- Holds two outlets for the gripper's services on top of a robot's elbow: a 26-pole socket for a 22 mm hole and an air fitting for a 12 mm hole.
- Both face forward and are held by panel nuts, about 30 and 18 mm across, fitted from behind.
- It stands on a flat aluminium roof that runs from 77 to 160 mm ahead of the elbow axis and 70 mm to each side.
- There is oil under the roof: M4 threads may go 7.5 mm deep and not through.
- Cable and air tube arrive from one side.
- Allow for a 100 N pull on a plug.
- Painted; it sees oil mist.
- 300 a year.

The outlets need a front wall that can be reached from behind, and the lines come from the side. A bridge of bent sheet gives both: front, top and rear walls, with open sides.

I use 2 mm DC01, laser-cut and bent four times. It is 76 mm long, 100 wide and 48 high, which leaves room for the 30 mm nut between the bends. A 100 N pull at 27 mm height gives the front wall's foot 2.7 N m, at most 40 MPa over its 100 mm width.

The feet turn inward, so the bracket stays on the roof and has no edges sticking out. That puts the four M4 screws under the top, so 7 mm holes above them let a key reach straight down. The socket and air holes are 40 mm apart, so that both nuts can be turned. The rear wall has two 12 mm holes in line with them.

The part in CadQuery (millimetres):

```python
"""User bracket. A bridge with its feet turned in, in the frame of the gear case's roof."""

import cadquery as cq

CLEAR = {3: 3.4, 4: 4.5, 5: 5.5, 6: 6.6, 8: 9.0, 10: 11.0, 12: 13.5, 16: 17.5}
bracket_front, bracket_rear, bracket_half, bracket_high, bracket_thick, bracket_foot = 156, 80, 50, 48, 2, 16
BRACKET_THREADS = [(x, y) for x in (bracket_rear + 11.5, bracket_front - 11.5) for y in (-40, 40)]
user_hole, air_hole = 22, 12

bracket_radius, driver_hole, rear_hole = 2, 7, 12
bracket_user, bracket_air = (-14, 27), (26, 30)  # across, height

t, r = bracket_thick, bracket_radius
length = bracket_front - bracket_rear
middle = (bracket_front + bracket_rear) / 2


def rods(plane, points, d, start):
    """Rods through one thickness of the sheet, from `start` along the plane's normal."""
    return cq.Workplane(plane).workplane(offset=start).pushPoints(points).circle(d / 2).extrude(t)


inside = (
    cq.Workplane("XZ")
    .center(middle, bracket_high / 2)
    .rect(length - 2 * t, bracket_high - 2 * t)
    .extrude(bracket_half, both=True)
    .edges("|Y")
    .fillet(r)
)
gap = cq.Workplane("XY").center(middle, 0).rect(length - 2 * bracket_foot, 2 * bracket_half).extrude(t)

result = (
    cq.Workplane("XZ")
    .center(middle, bracket_high / 2)
    .rect(length, bracket_high)
    .extrude(bracket_half, both=True)
    .edges("|Y")
    .fillet(r + t)
    .cut(inside)
    .cut(gap)
    .cut(rods("XY", BRACKET_THREADS, CLEAR[4], 0))
    .cut(rods("XY", BRACKET_THREADS, driver_hole, bracket_high - t))
    .cut(rods("YZ", [bracket_user], user_hole, bracket_front - t))
    .cut(rods("YZ", [bracket_air], air_hole, bracket_front - t))
    .cut(rods("YZ", [bracket_user, bracket_air], rear_hole, bracket_rear))
)
```
